- Inner member of a telescopic lid stay. Distances run from the wall pin's centre.
- Wall pin: 6 mm, in a fork with a 5 mm gap.
- Guide pin: 6 mm, at 103 mm. A latch beside the bar pushes on it with up to 670 N, 5 mm off the bar's mid-plane. The reverse pull is up to 480 N.
- A channel slides over the bar, 20.6 mm between its web and a strap. Fully extended, the strap ends at 164.5 mm and must still guide the bar.
- Lid shut: a 4 mm screw tip, centred at 176 mm, stands 1.4 mm in from the web.
- Latch spring, 2 mm wire: both legs lie at 138 mm, 5 mm either side of the centre line. The web-side leg hooks into the bar; the other passes through it to the latch and moves 1 mm.
- Alkaline splashes.
- 3,000 a year.

All the interfaces lie in one plane, so a flat bar will do: 4 mm S235, laser-cut, tumbled and powder coated.

It is 20 mm wide, which leaves 0.3 mm on each side in the channel, so the stay slides but cannot fold. The full width runs to 166 mm, just past the strap at full extension. The end beyond is rounded to 10 mm; a square one would hit the screw tip when the lid shuts.

The latch pushes off-centre. At the guide hole, 13.6 x 4 mm of steel remains. Bending gives 670 x 5 / 36 mm³ = 93 MPa and compression 670 / 54 mm² = 12 MPa, together less than half of the steel's 235 MPa yield.

Both pin holes are 6.4 mm. Of the two spring holes, the 4 mm one anchors the wire, and the 6.4 mm one lets the other leg through with at least 1 mm to spare as the latch moves.

The model, in FreeCAD:

```python
"""Stay bar."""

import FreeCAD as App
import Part
from FreeCAD import Vector

BAR_T = 4
PIN_HOLE = 6.4
BAR_W, BAR_L, GUIDE_AT = 20, 166, 103
SPRING_WIRE = 2
SPRING_R = 5
SPRING_LEG = 35
SPRING_HOLE = 4
SPRING_SEAT = SPRING_R - (SPRING_HOLE - SPRING_WIRE) / 2

x = -BAR_T / 2
r = BAR_W / 2
outline = Part.Wire([
    Part.LineSegment(Vector(x, 0, -r), Vector(x, BAR_L, -r)).toShape(),
    Part.Arc(Vector(x, BAR_L, -r), Vector(x, BAR_L + r, 0), Vector(x, BAR_L, r)).toShape(),
    Part.LineSegment(Vector(x, BAR_L, r), Vector(x, 0, r)).toShape(),
    Part.Arc(Vector(x, 0, r), Vector(x, -r, 0), Vector(x, 0, -r)).toShape(),
])
bar = Part.Face(outline).extrude(Vector(BAR_T, 0, 0))

holes = []
for y, z in [(0, 0), (GUIDE_AT, 0), (GUIDE_AT + SPRING_LEG - 0.5, SPRING_SEAT)]:  # the third lets the spring through to the latch
    holes.append(Part.makeCylinder(PIN_HOLE / 2, BAR_T + 2, Vector(x - 1, y, z), Vector(1, 0, 0)))
holes.append(Part.makeCylinder(SPRING_HOLE / 2, BAR_T + 2,
                               Vector(x - 1, GUIDE_AT + SPRING_LEG, -SPRING_SEAT), Vector(1, 0, 0)))
bar = bar.cut(holes)

result = bar
Part.show(result)
```
